A cable plug locks onto a round 304L barrel by turning its slotted ring over two small studs, and this part is one of them. The barrel is 16 mm outside and 14 mm inside. Measured from its axis, a flat seat 3 mm across lies at 7.85 mm, with a 2.0 mm reamed hole through to the bore. The plug's slot fits a 2.6 mm stud that reaches 9.05 mm from the axis. A sprung shield slides along the bore, so nothing may stand into it. In the worst case one stud takes the whole 100 N cable pull, across its axis. It works in air and is baked at 300 °C. The yearly need is 1,200.

The stud needs an exact height and a fixing that leaves the bore clear. It is turned from 304L rod, the barrel's own steel, so the two weld well.

The 2.6 mm head is 1.2 mm high. Its shoulder stands on the flat seat, so the height comes from the part and not from how far it is pressed. The 2.02 mm spigot presses into the 2.0 mm hole with 0.02 mm of interference and holds the stud for welding; a 0.1 mm chamfer starts it.

The spigot is 0.7 mm long in a 0.85 mm wall. Its end lies 0.15 mm below the bore, which leaves room for a laser weld from inside.

At mid-height of the exposed head, 100 N acts 0.68 mm from the shoulder: 68 N·mm / 0.785 mm³ = 86 MPa at the 2 mm root, about half the yield of 304L.

The part in CadQuery (millimetres):

```python
"""Bayonet stud. Origin: the shoulder that stands on the barrel's spot face."""

import cadquery as cq

STUD_D = 2.6
STUD_H = 1.2
STUD_HOLE = 2  # reamed
SPIGOT_D, SPIGOT_L, STUD_EDGE = STUD_HOLE + 0.02, 0.7, 0.1  # pressed in; its end and weld lie under the bore

stud = (
    cq.Workplane("XY")
    .circle(STUD_D / 2)
    .extrude(STUD_H)
    .faces("<Z")
    .workplane()
    .circle(SPIGOT_D / 2)
    .extrude(SPIGOT_L)
    .faces("<Z")
    .edges()
    .chamfer(STUD_EDGE)
)

result = stud
```
